Behind the gear of a robot joint, one piece must hold the motor's stator and the rotor's front bearing in line with the gear. Datum: the axis and the gear ring's rear face, z rearward. The fixed gear ring is 110 mm across, with sixteen M5 screw holes at radius 50 from 11.25°, and its joint must hold grease. Inside the ring turns the gear's thin cup, 81 mm across, whose rim ends flush with the ring's rear face and must stay free. A 65 x 7 mm bearing lies at z = 13 to 20, clamped from the front by an M76 x 1 nut at z = 1.5 to 10. The 85 mm stator lies at z = 28.5 to 51.5; its windings, 80.6 mm across, stand out 5.5 mm at each end. The rotor, 61.8 mm over its magnets, enters from the front. A rear plug at z = 63 to 70 takes four M3 screws at z = 66 from 45°, and a 4 mm motor lead leaves at z = 59, 180°. Cables limit the radius to 50 from z = 10 on. Motor torque is 4 N m at peak. Yearly number: 1,800.

Alignment sets this shape; 4 N m hardly loads it. It is turned from 6061-T6 bar, which machines well and leads the stator's heat away.

- **Front:** a 3 mm lip grips the gear ring's rim with a light press. The pilot and the bearing seat both open to the front, so they can be turned in one holding. A 6 mm flange takes the sixteen screws, and an O-ring groove in its face keeps the grease in.
- **Bearing web:** 2 mm thick, with a 62.6 mm bore. The magnets pass it with 0.4 mm to spare all round, and it still catches the bearing's outer ring by 1.2 mm.
- **Stator bore:** 85.05 mm, which leaves a 0.025 mm glue line. In front of it a 82.2 mm recess clears the windings.
- **Barrel:** a 3 mm wall gives radius 45.5, inside the cables' limit.
- **Rear:** a 7 mm slot, open to the end, lets the lead slide in with the stator, and its grommet after it.

The model, in build123d:

```python
"""Large stator support. z = 0 is the joint's output face; the gear ring's rear face lies at z = 62."""

import functools
import math
from collections import namedtuple
from types import SimpleNamespace
from build123d import *

BOND = 0.025
PRESS = 0.005
NIP = 0.01  # interference on the radius of the gear's aluminium pilots, n6 in H6, gauged; the screws draw them home
LEAD_IN = 0.5
SINK = 0.3  # countersunk heads lie this far under a round face
CLEAR = {2.5: 2.9, 3: 3.4, 4: 4.5, 5: 5.5, 6: 6.6, 8: 9}
FLAT_HEAD = 2.24  # ISO 10642: head over thread
Bolts = namedtuple("Bolts", "m length r n start")  # thread, length, circle's radius, count, first angle
Ring = namedtuple("Ring", "bore od width")
Plug = namedtuple("Plug", "thick wide long")  # long: along the cable
Loop = namedtuple("Loop", "z bend r turns drop")  # a spiral of slack in a neck: its level, its first bends' radius, its last radius, its turns and its fall
SLANT = 38
BAND_T = 2.5
SENSOR_SEAT = -3
WINDOW_R = 3
GAUGE = (5, 3.5, 0.2)
SPACER = Ring(2.7, 5, 2)  # keeps the amplifier's solder joints off the sensor
LIP, CUP_RELIEF, SUPPORT_WALL, BALL_W = 3, 1.5, 3, 7
FACE_GROOVE = {1: (1.5, 0.75), 1.5: (2, 1.15)}
NUT_PITCH = 1
NUT_RELIEF = (2, 0.15)
FRONT_WEB = 2
SNAP_T = 1.5
SNAP_COLLAR = 1.5
LEAD_SLOT, PLUG_SCREWS = 7, Bolts(3, 8, 0, 4, 45)  # in the stator support; the slot is open to its rear end
LOW_POST = 8
HIGH_POST = 10
PCB = 1.6
CODE_RING_T, READ_HEAD = 5, (6, 8, 0.7)
OUTPUT_GAP, MOTOR_GAP = 0.3, 0.35  # the heads read from 0.15 to 0.45; the gear's thrust can move the rotor 0.13 toward its head, in the front bearing's play
POWER_PLUG = Plug(8, 16, 12)
WRIST_PLUG = Plug(5.5, 10, 9)
HEAT_PLATE_T = 4
HEAT_PAD_GAP = 0.5
TUBE_STEP = 1
LOOM_TIE_W = 3.6
LARGE = SimpleNamespace(  # axes 1 to 3
    name="Large", r=67, top=211, tip=59.5, corner=21, crown=5, seam=120, stub_z=86, stub=72, blend=3,
    tube=90, cone=83, cone_end=116, lock_x=92, lock_length=8,
    ratio=120, flange_r=59, rim_r=51.5, neck=Bolts(5, 12, 0, 12, 15), output_seal=Ring(114, 120, 4),
    roller=Ring(55, 120, 15), roller_z=7, roller_pitch=85, outer=Bolts(5, 25, 52.5, 8, 0), inner=Bolts(5, 16, 32.5, 8, 22.5),
    ledge=8, pilot_r=46.5, carrier_r=57.5, carrier_in=43, carrier_flange=15, pin=(5, 16), carrier_pin_angle=22.5,
    sensor_t=8, window_r=42, spoke=10, rim=Bolts(5, 16, 47, 8, 22.5), o_ring=(49, 2), amplifier=Bolts(2.5, 8, 20, 2, 45), amplifier_r=36, gauge_pad=(32, 8),
    spline=Ring(81.3, 110, 14), spline_z=48, cup=23.8, cup_wall=1, boss=Ring(26, 52, 6.8), cup_bolts=Bolts(8, 16, 20, 8, 0), spline_bolts=Bolts(5, 30, 50, 16, 11.25),
    cup_room=43, spline_o_ring=(88, 1.5), nose_o_ring=(89, 1.5), nut=76, snap_root=48.8,
    cable_bore=20, tail=23, cam_seat=42, cam_flat=1, inner_seal=Ring(25, 37, 5), shaft_seal=Ring(45, 62, 8), front=Ring(50, 65, 7), rear=Ring(40, 52, 7), waves=5,
    stator=Ring(63, 85, 23), winding=5.5, stator_rim=2.2, rotor_bore=51, support_flange=6, shaft_bore=27,
    brake=Ring(36, 86, 18), brake_disc=66, brake_bolts=Bolts(4, 20, 38, 4, 0), code_ring=Ring(32, 64, CODE_RING_T), posts=Bolts(3, 6, 38, 4, 45),
    board_r=54, plug_r=49.5, top_plug_r=23, power_plug=POWER_PLUG, power_y=6, bus_y=-8.5, lane_r=3.2, power_d=3.6, motor_d=4, loop=Loop(-26.5, 14.5, 46, 1, 0), loom_r=5)
SMALL = SimpleNamespace(  # axes 4 to 6
    name="Small", r=52.5, top=166, tip=47, corner=19, crown=4, seam=84, stub_z=61, stub=66, blend=3,
    tube=58, cone=67, cone_end=103, lock_x=76, lock_length=8,
    ratio=100, flange_r=45.5, rim_r=39, neck=Bolts(4, 10, 0, 8, 22.5), output_seal=Ring(89, 95, 3),
    roller=Ring(35, 95, 15), roller_z=5, roller_pitch=66, outer=Bolts(4, 25, 41.5, 8, 22.5), inner=Bolts(4, 12, 22.5, 8, 22.5),
    ledge=6, pilot_r=36, carrier_r=45, carrier_in=33, carrier_flange=9, carrier_flat=43, pin=(4, 12), carrier_pin_angle=90,
    sensor_t=6, window_r=31, spoke=7, rim=Bolts(4, 12, 35, 8, 22.5), o_ring=(30, 1.5), amplifier=Bolts(2.5, 8, 12.5, 2, 45), amplifier_r=29, gauge_pad=(22, 7),
    spline=Ring(50.8, 70, 7.5), spline_z=43, cup=21.3, cup_wall=0.6, boss=Ring(16, 32, 4.3), cup_bolts=Bolts(5, 12, 12, 8, 0), spline_bolts=Bolts(3, 16, 31, 12, 15),
    cup_room=26.5, spline_o_ring=(54.5, 1), nose_o_ring=(68, 1.5), nut=50, snap_root=29,
    cable_bore=12, tail=13.8, cam_seat=26, cam_flat=0.8, inner_seal=Ring(15, 21, 3), shaft_seal=Ring(28, 40, 7), front=Ring(30, 42, 7), rear=Ring(20, 32, 7), waves=3,
    stator=Ring(35, 50, 14), winding=4, stator_rim=1.6, rotor_bore=26, support_flange=4, shaft_bore=15.5,
    brake=Ring(19.5, 62, 14), brake_disc=36, brake_bolts=Bolts(3, 16, 21, 4, 0), code_ring=Ring(18, 41, CODE_RING_T), posts=Bolts(3, 6, 26.5, 4, 45),
    board_r=41, plug_r=36, top_plug_r=17, power_plug=WRIST_PLUG, power_y=5.5, bus_y=-5.5, lane_r=2.6, power_d=2.2, motor_d=2.8, loop=Loop(-24.5, 10, 35.5, 1.5, 0), loom_r=4)
for j in (LARGE, SMALL):  # the stack, from the output to the cap
    j.neck_r = j.r - BAND_T
    j.ledge_z = j.roller_z + j.roller.width
    j.carrier_z = j.ledge_z + j.ledge
    j.sensor_z = SENSOR_SEAT - j.sensor_t
    j.amplifier_z = j.sensor_z - SPACER.width
    j.gauge_r = math.ceil(math.sqrt((j.boss.od / 2 + 0.5 + WINDOW_R) ** 2 - (j.spoke / 2 + WINDOW_R) ** 2) + GAUGE[0] / 2)  # by the root: a spoke's middle hardly bends
    j.boss_z = j.spline_z - j.cup
    j.support_z = j.spline_z + j.spline.width
    j.seal_z = j.support_z + CUP_RELIEF
    j.land_z = j.seal_z + j.shaft_seal.width + 0.5  # where the seal's land and the nut's thread end
    j.front_z = j.land_z + SNAP_COLLAR + SNAP_T
    j.stator_z = j.front_z + BALL_W + FRONT_WEB + 1 + j.winding
    j.lead_z = j.stator_z + j.stator.width + j.winding + 2
    j.rear_z = j.lead_z + LEAD_SLOT / 2 + 0.5
    j.brake_z = j.rear_z + BALL_W + 3
    j.post_z = j.brake_z + j.brake.width
    j.reader_z = j.post_z + LOW_POST
    j.motor_ring_z = j.reader_z - READ_HEAD[2] - MOTOR_GAP - CODE_RING_T
    j.output_ring_z = j.reader_z + PCB + READ_HEAD[2] + OUTPUT_GAP
    j.tail_z = j.output_ring_z + CODE_RING_T + 0.5
    j.plate_z = j.reader_z + PCB + HIGH_POST
    j.board_z = j.plate_z + (HEAT_PLATE_T + HEAT_PAD_GAP) * (j is LARGE)
    j.rim_pins = Bolts(*j.pin, j.rim.r, 2, 0)  # with the screws they carry the braking torque
    j.carrier_pins = Bolts(*j.pin, j.outer.r, 2, j.carrier_pin_angle)
    j.support_r = j.stator.od / 2 + SUPPORT_WALL
    j.loom_tie_z = j.lead_z - LEAD_SLOT / 2 - LOOM_TIE_W - 1.5
    j.magnet_r = j.stator.bore / 2 - 0.6
    j.dowel_r = (j.flange_r + j.rim_r) / 2
    j.taper_z = round(j.seam - j.r * math.tan(math.radians(SLANT))) - 2
    j.socket_r = j.tube / 2 - TUBE_STEP
DOWN = (Align.CENTER, Align.CENTER, Align.MAX)


def chamfered(points):
    """(r, z) corners of a section; a third number chamfers that corner."""
    out = []
    for before, p, after in zip(points[-1:] + points[:-1], points, points[1:] + points[:1]):
        if len(p) == 2:
            out.append(p)
            continue
        for q in (before, after):
            f = p[2] / math.dist(p[:2], q[:2])
            out.append((p[0] + (q[0] - p[0]) * f, p[1] + (q[1] - p[1]) * f))
    return out


def half_section(points, plane=Plane.XZ):
    with BuildSketch(plane) as section:
        with BuildLine():
            Polyline(*chamfered(points), close=True)
        make_face()
    return section.sketch


def groove_section(r0, r1, z0, z1):
    return half_section([(r0, z0), (r1, z0), (r1, z1), (r0, z1)])


def face_groove(o_ring, z, way):
    """For an O-ring in the face at z, whose metal lies that way."""
    width, depth = FACE_GROOVE[o_ring[1]]
    return groove_section(o_ring[0] / 2, o_ring[0] / 2 + width, z, z + way * depth)


def angles(bolts):
    return [bolts.start + 360 * k / bolts.n for k in range(bolts.n)]


def circle_of(bolts, z, up=True):
    """Places on a bolt circle; each one's +z points out of the face."""
    return [Rot(0, 0, a) * Pos(bolts.r, 0, z) * Rot(0 if up else 180, 0, 0) for a in angles(bolts)]


def round_about(turns, r, z):
    """Places on a cylinder; each one's +z points away from the axis."""
    return [Rot(0, 0, a) * Pos(r, 0, z) * Rot(0, 90, 0) for a in turns]


def drilled(d, depth):
    Cylinder(d / 2, depth, align=DOWN, mode=Mode.SUBTRACT)


def sink_size(m):
    return FLAT_HEAD * m + 2 * SINK


@functools.cache
def revolve_tool(points):
    with BuildPart() as tool:
        revolve(half_section(list(points)), Axis.Z)
    return tool.part


def countersunk(m, depth):
    r, mouth = CLEAR[m] / 2, sink_size(m) / 2
    add(revolve_tool(((0, 1), (mouth + 1, 1), (r, r - mouth), (r, -depth), (0, -depth))), mode=Mode.SUBTRACT)


def outer_shoulder(bearing):
    return bearing.od / 2 - 0.14 * (bearing.od - bearing.bore)


def support_section(j, thread_stock=0):
    """Centred on the circular spline; holds the stator, and the rotor's front bearing between a web, which the magnets pass, and the nut."""
    lip, spline, end, stator = j.spline.od / 2 + 2.5, j.spline.od / 2 - NIP, j.rear_z + BALL_W, j.stator.od / 2 + BOND
    seat, web, coil = j.front.od / 2 - PRESS, max(outer_shoulder(j.front) - 0.2, j.magnet_r + 0.4), j.stator.od / 2 - j.stator_rim + 0.8
    nut, floor, shoulder = j.nut / 2 - thread_stock, nut_relief(j)[3], j.front_z + BALL_W
    return [(spline, j.support_z - LIP, LEAD_IN), (lip, j.support_z - LIP, LEAD_IN), (lip, j.support_z + j.support_flange, LEAD_IN), (j.support_r, j.support_z + j.support_flange), (j.support_r, end),
            (stator, end, LEAD_IN), (stator, j.stator_z), (coil, j.stator_z), (coil, shoulder + FRONT_WEB), (web, shoulder + FRONT_WEB), (web, shoulder), (seat, shoulder), (seat, floor, LEAD_IN),
            (nut, floor), (nut, j.seal_z, 0.2 + thread_stock), (j.cup_room, j.seal_z), (j.cup_room, j.support_z), (spline, j.support_z)]


def nut_relief(j):
    """Radii, start and end of the groove behind the support's thread; the nut stays clear of its floor."""
    return j.nut / 2 - NUT_PITCH, j.nut / 2 + NUT_RELIEF[1], j.land_z + 0.5 - NUT_RELIEF[0], j.land_z + 0.5


def plug_screw_places(j, r):
    return round_about(angles(PLUG_SCREWS), r, j.rear_z + BALL_W - 4)


j = LARGE

with BuildPart() as support:
    revolve(half_section(support_section(j)), Axis.Z)
    revolve(groove_section(*nut_relief(j)), Axis.Z, mode=Mode.SUBTRACT)
    revolve(face_groove(j.spline_o_ring, j.support_z, 1), Axis.Z, mode=Mode.SUBTRACT)
    with Locations(*circle_of(j.spline_bolts, j.support_z + j.support_flange)):
        drilled(CLEAR[j.spline_bolts.m], j.support_flange)
    with Locations(*plug_screw_places(j, j.support_r)):
        countersunk(PLUG_SCREWS.m, SUPPORT_WALL + 1)
    with BuildSketch(Plane.YZ.offset(-j.support_r)):
        with Locations((0, j.rear_z + BALL_W)):
            SlotCenterToCenter(2 * (j.rear_z + BALL_W - j.lead_z), LEAD_SLOT, rotation=90)
    extrude(amount=SUPPORT_WALL + 1, mode=Mode.SUBTRACT)

result = support.part
```
